This rail carries the inner bearing of a rover's rear half shaft and the drive motor above it. Two are needed a year.

Measured along the rail from its front end:
- It spans 366 mm between two cross tubes, each 30 mm square, and lies level with them.
- A bearing block hangs below on M10 bolts at 248.5 and 343.5 mm.
- A motor bracket stands on top on M8 bolts at 156 and 201 mm.
- All bolts pass vertically through the rail's centreline. Tightening them must not crush it.

Loads:
- The bearing pulls down with up to 720 N in a jolt.
- Chain pull presses the motor down with 460 N, acting 45 mm to one side of the rail.

It works outdoors in dust, gravel and rain, and joins a steel frame.

The side pull of the chain twists the rail, so I want a closed section: square S235 tube, 30 × 30 × 2, sawn to 366 mm. It lies flush with its neighbours and welds to them easily.

Putting both loads, 1,180 N, at mid-length gives an upper bound of 108 N m. At the largest holes about 917 mm³ of section modulus is left, so the stress stays near 118 MPa, half of yield. The twist, 460 N × 45 mm, adds only about 7 MPa of shear.

The bolt holes go through both walls at 18.1 mm for M10 and 14.1 mm for M8. That leaves room for welded sleeves, which take the bolt force instead of the 2 mm walls. A 4 mm hole in the underside vents the tube during welding and drains it afterwards.

CAD program (build123d, mm):

```python
"""Inner rail along x, about its middle; its front end is at x = -183, and z points up."""

from build123d import *

X, Y, Z = Vector(1, 0, 0), Vector(0, 1, 0), Vector(0, 0, 1)
SIDES = (1, -1)  # rear, front
ON_FLOOR = (Align.CENTER, Align.CENTER, Align.MIN)
CLEAR = {2.5: 2.9, 3: 3.4, 4: 4.5, 5: 5.5, 6: 6.6, 8: 9, 10: 11}  # clearance holes
VENT = 4  # one vent and drain under each closed tube
SLEEVE = {5: 8, 6: 10, 8: 14, 10: 18}  # sleeves keep bolts from crushing the tubes
SLEEVE_HOLE = {size: d + 0.1 for size, d in SLEEVE.items()}
WHEELBASE = 730
PILLOW_HOLES = 95
FOOT_HOLES_Y = (590, 635)
LOW_TUBE = (30, 30, 2, 3)
LOW = LOW_TUBE[0]
TRAY_Y = 334
CROSS_PITCH = 170
TAIL_Y = 815
CROSS_Y = (TRAY_Y - CROSS_PITCH / 2, TRAY_Y + CROSS_PITCH / 2)
RAIL_L = TAIL_Y - CROSS_Y[1] - LOW
RAIL_MID = (CROSS_Y[1] + TAIL_Y) / 2


def axis_at(point, way, across=None):
    """A place whose z runs along way."""
    way = Vector(way)
    return Plane(Vector(point), x_dir=across or (Y if abs(way.X) > 0.9 else X), z_dir=way).location


def bore(point, way, d, depth):
    """Cuts a flat-ended hole from point along way in the piece being built."""
    with Locations(axis_at(point, way)):
        Cylinder(d / 2, depth, align=ON_FLOOR, mode=Mode.SUBTRACT)


def tube_bores(section, holes, cross_holes):
    """Start, way, diameter and depth of each hole. holes run along z, cross_holes along y: (x, diameter), or (x, bolt size, side for its sleeve, offset)."""
    width, height, wall, _ = section
    yield from ((Vector(x, 0, -height / 2), Z, VENT, wall) for x, d, *_ in holes if d == VENT)
    holes = [hole for hole in holes if hole[1] != VENT]
    for listed, axis, across, size in ((holes, Z, Y, height), (cross_holes, Y, Z, width)):
        for x, d, *sleeved in listed:
            side, offset = sleeved or (1, 0)
            at = X * x + across * offset + axis * side * size / 2
            yield at, axis * -side, CLEAR[d] if sleeved else d, size
            if sleeved:
                yield at, axis * -side, SLEEVE_HOLE[d], wall


OUTER_RAIL_HOLES = [(WHEELBASE + s * PILLOW_HOLES / 2 - RAIL_MID, SLEEVE_HOLE[10]) for s in SIDES] + [(-RAIL_L / 4, VENT)]
INNER_RAIL_HOLES = OUTER_RAIL_HOLES + [(y - RAIL_MID, SLEEVE_HOLE[8]) for y in FOOT_HOLES_Y]
section = LOW_TUBE
length = RAIL_L
holes = INNER_RAIL_HOLES
cross_holes = ()

width, height, wall, corner = section
with BuildPart() as part:
    with BuildSketch(Plane.YZ):
        RectangleRounded(width, height, corner)
        if corner > wall:
            RectangleRounded(width - 2 * wall, height - 2 * wall, corner - wall, mode=Mode.SUBTRACT)
        else:
            Rectangle(width - 2 * wall, height - 2 * wall, mode=Mode.SUBTRACT)
    extrude(amount=length / 2, both=True)
    for at, way, d, depth in tube_bores(section, holes, cross_holes):
        bore(at, way, d, depth)

result = part.part
```
